Microplates of 127.76 x 85.48 x 14.35 mm wait in one nest of a plate reader, up to five high, and come back in a second; this frame forms both nests, 200 a year, is wiped with 70% ethanol, and leaves the plates' long sides free for fingers or a gripper. From its centre and the plate it stands on, the nests lie at x ±57 over openings of 88.3 x 130.5 mm, from which read plates rise, and M3 threads wait at x ±85, y ±76. In each long wall a sprung catch, 66 mm long and 7.8 mm high with an 84 mm tail 2 to 9 mm behind the wall, carries the stack and slides back 3.6 mm, its spring ending 12.6 mm behind the wall; an M4 x 0.5 sensor looks into each nest from the rear at x ±30, z 9.5. A cover lies over the flange, its underside down to z 9.4 at x ±118; its one opening for the rims is 97.4 x 141.4 mm at each nest and 105.4 mm long between them.

Both nests and all four catch pockets must keep their places to each other, so I mill the frame in one piece from 6061 and anodise it black.

Each nest is 86.3 x 128.5 mm, which gives a plate 0.8 and 0.7 mm of play. Round reliefs clear the plate's corners. A 1.5 mm bevel on top guides plates in, and a 1 mm bevel below guides rising ones.

A plate on the catches ends 22.2 mm up. The rims are 25.5 mm high, so they also guide the foot of the second plate. Over the middle 92 mm the long sides are cut down to 14 mm, which bares 8 mm of the lowest plate to a gripper.

The catch pockets open downward and are 8 mm high, 0.2 mm more than a catch. Their narrow mouths stop the wider tails. The 9 mm flange leaves a 1 mm roof over the outer ones.

CAD program (build123d, mm):

```python
"""Stacker frame."""

from functools import cache
from build123d import *

DOWN = (0, 0, -1)
RIGHT = (1, 0, 0)
REAR = (0, 1, 0)
SIDES = (-1, 1)
CUT = Mode.SUBTRACT
CLEARANCE = {3: 3.4, 4: 4.5, 6: 6.6}


def facing(out, points):
    """Places for screws and holes whose heads look along out."""
    return [Location(Plane(point, x_dir=REAR if out[0] else RIGHT, z_dir=out)) for point in points]


def corners(x, y, z=0):
    return [Pos(i * x / 2, j * y / 2, z) for i in SIDES for j in SIDES]


def on(frame, places):
    return [frame * place for place in places]


def span(size, middle=0):
    return middle - size / 2, middle + size / 2


NEST, NEST_R, NEST_X, NEST_Y, LEAD_IN = (86.3, 128.5), 2, 57, -144, 1.5
RIM, RIM_R, RIM_TOP, RIM_GAP, RIM_WEB, NOTCH_Z = (96, 140), 8, 148.5, 92, 104, 137
SLAB = 6
CEILING = 117
TOP = CEILING + SLAB
FLANGE, FLANGE_TOP = (236, 164), 132
CATCH_LENGTH = 66
CATCH_H = 7.8
CATCH_EAR = 84
CATCH_STOP = 2
CATCH_ROOM = 12.6
UNDER_LEAD_IN = 1
CATCHES = [Pos(n * NEST_X + s * NEST[0] / 2, NEST_Y, TOP) * Rot(0, 0, 90 - 90 * s) for n in SIDES for s in SIDES]
STACKER_SCREWS = corners(170, 152, 5)
STACKER = Pos(0, NEST_Y, TOP)
NEST_SENSORS, SENSOR_NUTS = (facing(REAR, [(s * 30, y, 9.5) for s in SIDES]) for y in (NEST[1] / 2 + 0.5, RIM[1] / 2))


def block(x, y, z, radius=0, mode=Mode.ADD):
    """A box between pairs of coordinates, with its upright edges rounded."""
    box = Solid.make_box(*(abs(b - a) for a, b in (x, y, z)), Plane((min(x), min(y), min(z))))
    add(box.fillet(radius, box.edges().filter_by(Axis.Z)) if radius else box, mode=mode)


def rod(d, start, end, places=((0, 0),), mode=Mode.ADD):
    """A cylinder along the z of each place."""
    with Locations(*places), Locations((0, 0, (start + end) / 2)):
        Cylinder(d / 2, abs(end - start), mode=mode)


def clear(places, m, grip, sunk=False):
    """Clearance holes under screw heads, countersunk for ISO 10642 if sunk."""
    rod(CLEARANCE[m], 0, -grip, places, CUT)
    if sunk:
        with Locations(*places):
            Cone(0, 1.15 * m, 1.15 * m, align=(Align.CENTER, Align.CENTER, Align.MAX), mode=CUT)


def counterbored(places, grip, depth=30):
    clear(places, 3, grip)
    rod(6.5, 0, depth, places, CUT)


@cache
def rim_outline(grow):
    with BuildSketch() as rim:
        with GridLocations(2 * NEST_X, 0, 2, 1):
            RectangleRounded(RIM[0] + 2 * grow, RIM[1] + 2 * grow, RIM_R + grow)
        Rectangle(NEST_X, RIM_WEB + 2 * grow)
        fillet([v for v in rim.vertices() if abs(abs(v.Y) - RIM_WEB / 2 - grow) < 0.01], 4.5 - grow)
    return rim.sketch


def nest_outline(size=NEST):
    with BuildSketch() as nest:
        Rectangle(*size)
        with GridLocations(size[0] - 4.6, size[1] - 4.6, 2, 2):
            Circle(3.3)
    return nest.sketch


def lead_in(mouth, size=NEST, depth=LEAD_IN):
    with BuildSketch(mouth.offset(-depth), mode=Mode.PRIVATE) as throat:
        RectangleRounded(*size, NEST_R)
    extrude(throat.sketch, depth, taper=-45, mode=CUT)


top = RIM_TOP - TOP
with BuildPart() as frame:
    block(span(FLANGE[0]), span(FLANGE[1]), (0, FLANGE_TOP - TOP), 6)
    extrude(rim_outline(0), top)
    for s in SIDES:
        extrude(Pos(s * NEST_X, 0) * nest_outline(), top, mode=CUT)
        lead_in(Plane((s * NEST_X, 0, top)))
        lead_in(Plane((s * NEST_X, 0, 0), RIGHT, DOWN), depth=UNDER_LEAD_IN)  # for a rising plate
    block(span(FLANGE[0]), span(RIM_GAP), (NOTCH_Z - TOP, top), mode=CUT)  # the long sides are open to a gripper
    rod(4, -1, 6, NEST_SENSORS, CUT)
    for x, y, z in (nut.position for nut in SENSOR_NUTS):
        block(span(18, x), (y, FLANGE[1]), (z - 5, top), 4.5, CUT)
    with BuildSketch(), Locations(*on(STACKER.inverse(), CATCHES)):
        Rectangle(6, CATCH_LENGTH + 0.4)
        with Locations((CATCH_STOP, 0)):
            RectangleRounded(CATCH_ROOM - CATCH_STOP, CATCH_EAR + 1, 2.1, align=(Align.MIN, Align.CENTER))
    extrude(amount=CATCH_H + 0.2, mode=CUT)
    counterbored(STACKER_SCREWS, 5)

result = frame.part
```
